Each end of a cabinet hinge's 6.35 mm barrel carries a minaret-style ornament that also keeps the hinge pin in. From the ornament's foot, the stainless pin enters at 3.175 mm diameter for 2.54 mm, narrows over a 118 degree conical shoulder to 2.2 mm, and carries an M2.5 thread from 3.5 to 7.8 mm. The ornament must tighten on that shoulder and come off again for door removal. The cabinet's front face lies 3.2 mm from the pin axis, and the ornament may stand 20 mm beyond the barrel at most. A hand may push sideways near the top with 60 N. The finish is bright chrome for steamy rooms, and 120,000 are needed a year.

Most of the shape follows from hiding a stepped hole in a slender ornament. It is turned from C360 free-cutting brass, drilled and tapped in the same chucking, then chrome plated.

The hole starts at 3.3 mm, which leaves room for plating around the pin, and its drilled cone seats on the pin's shoulder. A 2.7 mm relief to 4 mm deep clears the end of the pin's thread. The M2.5 thread then runs to 8.6 mm, with about 3.8 mm engaged.

The 6 mm collar stays about 0.2 mm clear of the cabinet front. Above it come a 5.6 mm bulb, a neck and a 3.9 mm knob, 14 mm high in all. The neck's narrowest point, 3.1 mm, lies above the end of the hole, and the wall beside the drilled core is 0.8 mm. There, 60 N acting 3.9 mm higher, on a section modulus of 4.5 mm³, gives about 52 MPa.

Coves of 1.5 mm radius let a turning tool into the neck, and the parting cut forms the dome.

The part in OpenSCAD (millimetres):

```openscad
// Finial.

$fn = 96;

FINIAL_H = 14;
COLLAR_D = 6;
COLLAR_H = 4.8;
COLLAR_R = 0.6;
FOOT_CHAMFER = 0.2;
RING_H = 2.3;  // a fine groove round the collar
RING_W = 0.7;
RING_DEPTH = 0.25;
WAIST_R = 0.3;
BULB_D = 5.6;
BULB_H = 7.1;
NECK_ANGLE = 8;
NECK_R = 1.5;  // coves at both ends of the neck
FLARE_ANGLE = 36;
KNOB_D = 3.9;
RIM_R = 0.7;
DOME_R = 3;
THREAD_D = 2.5;  // M2.5 (ISO 261)
THREAD_PITCH = 0.45;
POINT_ANGLE = 118;  // of the drills, and so of the seat and the shoulder on it
SOCKET_D = 3.3;  // takes the pin's full section, with room for the plating
SOCKET_L = 2.5;
RELIEF_D = 2.7;  // clears the run-out of the pin's thread (DIN 76)
RELIEF_L = 4;
TAP_L = 8.6;
CORE_D = THREAD_D - THREAD_PITCH;
CORE_L = 9.4;
eps = 0.01;

// Height of a drill's cone.
function point_length(diameter) = diameter / 2 / tan(POINT_ANGLE / 2);

// Point at an angle on a circle.
function polar(centre, radius, angle) = centre + radius * [cos(angle), sin(angle)];

// Points along an arc; first = 1 leaves out a start shared with the arc before.
function arc(centre, radius, start, end, first = 0) =
    let (steps = max(4, ceil(abs(end - start) / 360 * $fn)))
    [for (i = [first : steps]) polar(centre, radius, start + (end - start) * i / steps)];

// Half the finial: X is the radius, Y the height.
module finial_section() {
    collar = COLLAR_D / 2;
    dome_angle = asin((KNOB_D / 2 - RIM_R) / (DOME_R - RIM_R));
    dome = [0, FINIAL_H - DOME_R];
    rim = polar(dome, DOME_R - RIM_R, 90 - dome_angle);
    throat = polar(rim, RIM_R + NECK_R, -FLARE_ANGLE);
    neck_top = polar(throat, NECK_R, 180 + NECK_ANGLE);

    // the bulb runs from the neck's cone to the 45 degree shoulder of the collar,
    // with a cove at each end
    bulb = [0, BULB_H];
    neck_offset = neck_top[0] * cos(NECK_ANGLE) + (neck_top[1] - BULB_H) * sin(NECK_ANGLE);
    shoulder_offset = (collar + COLLAR_H - BULB_H) / sqrt(2);
    bulb_start = NECK_ANGLE + acos((neck_offset + NECK_R) / (BULB_D / 2 + NECK_R));
    bulb_end = 45 - acos((shoulder_offset + WAIST_R) / (BULB_D / 2 + WAIST_R));
    neck_foot = polar(bulb, BULB_D / 2 + NECK_R, bulb_start);
    waist = polar(bulb, BULB_D / 2 + WAIST_R, bulb_end);

    shoulder = [collar - COLLAR_R, COLLAR_H - COLLAR_R * tan(45 / 2)];
    ring_angle = atan(RING_DEPTH / (RING_W / 2));
    ring = [collar - RING_DEPTH + WAIST_R / cos(ring_angle), RING_H];

    polygon(concat(
        arc(dome, DOME_R, 90, 90 - dome_angle),
        arc(rim, RIM_R, 90 - dome_angle, -FLARE_ANGLE, first = 1),
        arc(throat, NECK_R, 180 - FLARE_ANGLE, 180 + NECK_ANGLE, first = 1),
        arc(neck_foot, NECK_R, 180 + NECK_ANGLE, 180 + bulb_start),
        arc(bulb, BULB_D / 2, bulb_start, bulb_end, first = 1),
        arc(waist, WAIST_R, 180 + bulb_end, 180 + 45, first = 1),
        arc(shoulder, COLLAR_R, 45, 0),
        [[collar, RING_H + RING_W / 2]],
        arc(ring, WAIST_R, 180 - ring_angle, 180 + ring_angle),
        [
            [collar, RING_H - RING_W / 2],
            [collar, FOOT_CHAMFER],
            [collar - FOOT_CHAMFER, 0],
            [0, 0]
        ]
    ));
}

module drill(d, depth) {
    rotate_extrude()
        polygon([[0, -eps], [d / 2, -eps], [d / 2, depth], [0, depth + point_length(d)]]);
}

module finial() {
    difference() {
        rotate_extrude() finial_section();

        drill(SOCKET_D, SOCKET_L);
        drill(RELIEF_D, RELIEF_L);
        drill(CORE_D, CORE_L);

        translate([0, 0, -eps]) cylinder(d = THREAD_D, h = TAP_L + eps);
    }
}

finial();
```
